We need the housing that nods in a robot's wrist and carries the motor and reducer of the tool flange. Axes from the nodding axis at mid-width: x right, y towards the tool, z up, mm.

- Right trunnion: 100 diameter, ends at x 86; twelve M12 on a 78 circle and a 10 pin at y 18. It drives, 2.9 kN m at peak.
- Left trunnion: 100 diameter, ends at x −86; six M8 on a 76 circle. Cables enter through its 52 bore.
- Reducer: flange on y 95, 136 register, twelve M8 on a 160 circle.
- Motor behind it: 100 square, reaching y −114, plus plugs. It goes in from the rear.
- Fork round it: 190 wide, root 190 behind the axis. Stop pads at x ±83.5 to ±93.5 must be struck on faces 45 above and below the mid-plane, from y 47 to 93.
- Tool's air hose and cable: they come in with the motor's leads and go out through an M25 × 1.5 gland on top, at x −46, y 30.
- Gauge pins, 8 diameter, for the zero positions: nodding (axis 5) in the left side at y 84, z −36; the tool flange's turn (axis 6) in the reducer's face at x 0, z 96.

Tool load 150 kg. 3,000 pieces a year; oil mist.

The housing is a short tube between four machined faces. I cast it in ductile iron over one core that passes right through, held at both ends, so it can't shift much.

The rear part is a box 162 mm wide and 146 mm high. Its room is 132 × 118 mm, enough for the 100 mm motor to go in from behind and for leads on the left, where the room is wider. A flat rim at y −160 takes a lid and leaves space for the plugs.

Twelve M12 at 66 kN each carry 12 × 66 × 0.15 × 0.039 = 4.6 kN m by friction, against 2.9. On that side the wall is about 19 mm, with a 120 mm boss outside it for thread depth.

The two trunnion registers are 6 mm deep and ground in one line, since any error there would strain the wrist's bearings. Cast lugs at the sides, 45 mm above and below the middle, meet the stop pads.

The part in build123d (millimetres):

```python
"""Tilt housing."""

import math
from functools import cache
from typing import NamedTuple
from build123d import *

STOCK = 4
LEAN = 1.1
PITCH = {3: 0.5, 4: 0.7, 5: 0.8, 6: 1, 8: 1.25, 10: 1.5, 12: 1.75, 16: 2, 20: 2.5, 24: 3}
CLEAR = {3: 3.4, 4: 4.5, 5: 5.5, 6: 6.6, 8: 9, 10: 11, 12: 13.5, 16: 17.5}
TOOLING = 7  # holes by which a casting is screwed to the mill's plate
DOWEL = (10, 24)  # clocks each link on the one that drives it
ZERO = 8  # reamed holes in both links of an axis, which a gauge pin lines up at its zero
TILT_BEARING = (100, 140, 16)
STRIKER = (45, 93, 91)
ZERO_5 = (84, -36)
ZERO_6_R = 96
TILT_HALF, TILT_SIDE, TILT_REAR, TILT_FACE, TILT_R = 92, 81, -160, 95, 90
TILT_ROOM = (-70, 62, -59, 59, 22)


def polar(r, angle, centre=(0, 0)):
    return (centre[0] + r * math.cos(math.radians(angle)), centre[1] + r * math.sin(math.radians(angle)))


def ring(r, count, centre=(0, 0), start=None):
    """Evenly spaced points on a circle, the first one half a step round unless a start is given."""
    return [polar(r, (180 / count if start is None else start) + 360 * k / count, centre) for k in range(count)]


def corners(a, b, centre=(0, 0)):
    return [(centre[0] + s * a, centre[1] + t * b) for s, t in ((1, 1), (-1, 1), (-1, -1), (1, -1))]


def spot(axis, level, point):
    """A point of the plane across an axis: (y, z) across X, (x, z) across Y, (x, y) across Z."""
    u, v = point
    return {"X": (level, u, v), "Y": (u, level, v), "Z": (u, v, level)}[axis[-1]]


def way(side):
    return spot(side, -1 if side[0] == "-" else 1, (0, 0))


def seat(side, level, point=(0, 0)):
    """The place on a face that looks toward side, with z out of the face."""
    return Plane(spot(side, level, point), x_dir=spot(side, 0, (1, 0)), z_dir=way(side)).location


def outline(points):
    """A polygon; a third number rounds that corner."""
    clockwise = sum(p[0] * q[1] - p[1] * q[0] for p, q in zip(points, [*points[1:], points[0]])) < 0
    with BuildSketch() as sketch:
        Polygon(*[p[:2] for p in points[::-1 if clockwise else 1]], align=None)
        for p in points:
            if len(p) > 2:
                fillet(sketch.vertices().sort_by_distance((p[0], p[1], 0))[0], p[2])
    return sketch.sketch


def oblong(u0, u1, v0, v1, r=0):
    return outline([(u, v, r) if r else (u, v) for u, v in ((u0, v0), (u1, v0), (u1, v1), (u0, v1))])


def lean(height):
    return height * math.tan(math.radians(LEAN))


def leaning(u0, u1, half, r=0):
    """The corners of an oblong whose sides lean in from a parting at v = 0."""
    upper = [(u1 - lean(half), half), (u0 + lean(half), half)]
    return [(*p, r) if r and p[1] else p for p in ((u1, 0), *upper, (u0, 0), *[(u, -v) for u, v in upper[::-1]])]


def swapped(points):
    return [(v, u, *r) for u, v, *r in points]


def stadium(a, b, width):
    with BuildSketch() as sketch:
        SlotCenterPoint(((a[0] + b[0]) / 2, (a[1] + b[1]) / 2), b, width)
    return sketch.sketch


def disc(r, centre=(0, 0)):
    with BuildSketch() as sketch:
        with Locations(centre):
            Circle(r)
    return sketch.sketch


def across(axis, level):
    return {"X": Plane.YZ.offset(level), "Y": Plane.XZ.offset(-level), "Z": Plane.XY.offset(level)}[axis]


def slab(shape, axis, start, end, draft=0, edge=0):
    """A sketch extruded along an axis, with draft, and the edge of its far end rounded."""
    with BuildPart() as part:
        extrude(shape, abs(end - start), taper=draft)
        if edge:
            fillet(part.faces().sort_by(Axis.Z)[-1].edges(), edge)
        if (end > start) == (axis == "Y"):
            mirror(about=Plane.XY, mode=Mode.REPLACE)
    return across(axis, start) * part.part


def spun(profile, axis="Z", centre=(0, 0)):
    """A profile of (radius, level) revolved about an axis."""
    with BuildPart() as part:
        revolve(Plane.XZ * outline(profile), Axis.Z)
    return part.part if (axis, centre) == ("Z", (0, 0)) else seat("+" + axis, 0, centre) * part.part


class Cut(NamedTuple):
    """A machined feature, at each of some points on a face.

    plane: the rectangle between two points is milled down to level. face: so is a ring from core to d, and groove: one between walls.
    bore: a round pocket, depth deep, from a hole of diameter core. slot: d wide, from its round end at the first point out to the second. drill, ream, tap: holes."""
    kind: str
    name: str
    side: str
    level: float
    at: list
    d: float = 0
    depth: float = 0
    core: float = 0
    over: float = 0  # metal that stands above level
    lead: float = 0  # lead-in chamfer
    pitch: float = 0
    frame: Location = Location()
    point: float = 0  # height of the drill's point
    ground: bool = False  # ground in line with its opposite


def dowel_holes(side, level, points, dowel=DOWEL, milled=False):
    """Each of two pieces takes half of a dowel."""
    return Cut("ream", "dowels", side, level, points, dowel[0], dowel[1] / 2 + 0.5, point=0 if milled else 0.3 * dowel[0])


def zero_hole(side, level, point, depth, milled=False, **more):
    return Cut("ream", "zero gauge", side, level, [point], ZERO, depth, point=0 if milled else 0.3 * ZERO, **more)


def drilled(cut):
    """Diameter and depth to which a hole is drilled."""
    if cut.kind == "tap":
        pitch = cut.pitch or PITCH[cut.d]
        return round((cut.d - pitch) * 20) / 20, cut.depth + 2 * pitch
    return (cut.d - 0.3, cut.depth + (not cut.point)) if cut.kind == "ream" else (cut.d, cut.depth)


def cutter(cut):
    """What one feature takes away, about z, with its mouth on z = 0."""
    r, top = cut.d / 2, cut.over + 1
    if cut.kind in ("face", "groove"):
        return spun([(cut.core / 2, 0), (r, 0), (r, top), (cut.core / 2, top)])
    wall = [(0, -cut.depth - cut.point), (r, -cut.depth)]
    if cut.kind in ("tap", "ream") and not cut.point:
        d, depth = drilled(cut)
        wall = [(0, -depth), (d / 2, -depth), (d / 2, -cut.depth), (r, -cut.depth)]
    mouth = [(r, -cut.lead), (r + cut.lead, 0), (r + cut.lead, top)] if cut.lead else [(r, top)]
    return spun([*wall, *mouth, (0, top)])


def hollow(outside, room):
    with BuildPart() as part:
        add(outside)
        add(room, mode=Mode.SUBTRACT)
    return part.part


MIDDLE, SIDE = [(0, 0)], {1: "+X", -1: "-X"}
WHEEL_5_BOLTS = ring(39, 12)
WHEEL_5_DOWEL = [(18, 0)]
TRUNNION_BOLTS = ring(38, 6)
TILT_COVER_BOLTS, TILT_GLAND, TILT_GLAND_SEAT, TILT_CLIPS = corners(40, 66), (-46, 30), 74, [(-90, 0)]
TILT_CUTS = [
    Cut("drill", "tooling holes", "+Y", TILT_FACE, [(0, 82), (0, -82)], TOOLING, 34),
    *[cut for s in (1, -1) for cut in (
        Cut("face", "trunnion face", SIDE[s], s * TILT_HALF, MIDDLE, 128, over=STOCK),
        Cut("bore", "trunnion register", SIDE[s], s * TILT_HALF, MIDDLE, TILT_BEARING[0] + 0.02, 6, lead=0.5, ground=True))],
    Cut("tap", "wheel screws", "+X", TILT_HALF - 6, WHEEL_5_BOLTS, 12, 28),
    dowel_holes("+X", TILT_HALF - 6, WHEEL_5_DOWEL, milled=True),
    Cut("tap", "trunnion screws", "-X", 6 - TILT_HALF, TRUNNION_BOLTS, 8, 19),
    Cut("bore", "cable way", "-X", 6 - TILT_HALF, MIDDLE, 52, 17),
    Cut("face", "reducer face", "+Y", TILT_FACE, MIDDLE, 2 * ZERO_6_R + 28, core=120, over=STOCK),
    Cut("bore", "reducer register", "+Y", TILT_FACE, MIDDLE, 136, 40.5, core=124, lead=1),
    Cut("tap", "reducer screws", "+Y", TILT_FACE, ring(80, 12), 8, 19),
    Cut("plane", "cover face", "-Y", TILT_REAR, [(-95, -85), (95, 85)], over=STOCK),
    Cut("tap", "cover screws", "-Y", TILT_REAR, TILT_COVER_BOLTS, 5, 12),
    Cut("tap", "gland", "+Z", TILT_GLAND_SEAT, [TILT_GLAND], 25, 30, pitch=1.5),
    zero_hole("-X", -STRIKER[2], ZERO_5, 8, milled=True),
    zero_hole("+Y", TILT_FACE, (0, ZERO_6_R), 36, milled=True),
    Cut("bore", "spot face for the clips", "-X", -TILT_SIDE, TILT_CLIPS, 11, 5),
    Cut("drill", "screw of the clips", "-X", 5 - TILT_SIDE, TILT_CLIPS, CLEAR[5], 8),
]


def tilt_section():
    return outline(leaning(-TILT_SIDE, TILT_SIDE, 73, 36))


def tilt_lug():
    """For the zero gauge of axis 6."""
    return outline([(-22, 80), (22, 80), (9, ZERO_6_R + 10, 7), (-9, ZERO_6_R + 10, 7)])


@cache
def tilt_outside():
    """It is parted at z = 0."""
    end = TILT_HALF + STOCK
    with BuildPart() as part:
        add(slab(tilt_section(), "Y", TILT_REAR - STOCK, 68, 0, 10))
        add(spun([(0, 58), (TILT_R, 62, 6), (TILT_R, TILT_FACE + STOCK), (0, TILT_FACE + STOCK)], "Y"))
        add(slab(tilt_lug(), "Y", 69, TILT_FACE + STOCK))
        add(slab(disc(60), "X", -end - 1, end + 1) & slab(outline(leaning(-end, end, 70)), "Y", -70, 70))
        for s in (1, -1):
            add(slab(oblong(-STRIKER[2], STRIKER[2], 25, STRIKER[1]), "Z", 0, s * STRIKER[0], LEAN))
        add(slab(disc(22, TILT_GLAND), "Z", 56, TILT_GLAND_SEAT, 5))
    return part.part


def tilt_room():
    """The box of its core opens along x."""
    left, right, low, high, r = TILT_ROOM
    with BuildPart() as part:
        add(slab(outline(swapped(leaning(low, high, (right - left) / 2, r))).translate(((left + right) / 2, 0)), "Y", TILT_REAR - 20, 55))
        add(slab(disc(64), "Y", 54, TILT_FACE + 20))
    return part.part


blank = hollow(tilt_outside(), tilt_room())
cuts = TILT_CUTS

tools = []
for cut in cuts:
    if cut.kind == "plane":
        (u0, v0), (u1, v1) = cut.at
        tools.append(slab(oblong(u0, u1, v0, v1), cut.side[1], cut.level, cut.level + sum(way(cut.side)) * (cut.over + 1)))
    elif cut.kind == "slot":
        tools.append(slab(stadium(*cut.at, cut.d), cut.side[1], cut.level + sum(way(cut.side)), cut.level - sum(way(cut.side)) * cut.depth))
    else:
        tool = cutter(cut)
        tools += [cut.frame * seat(cut.side, cut.level, p) * tool for p in cut.at]
with BuildPart() as part:
    add(blank, clean=False)
    if tools:
        add(tools, mode=Mode.SUBTRACT)

result = part.part
```
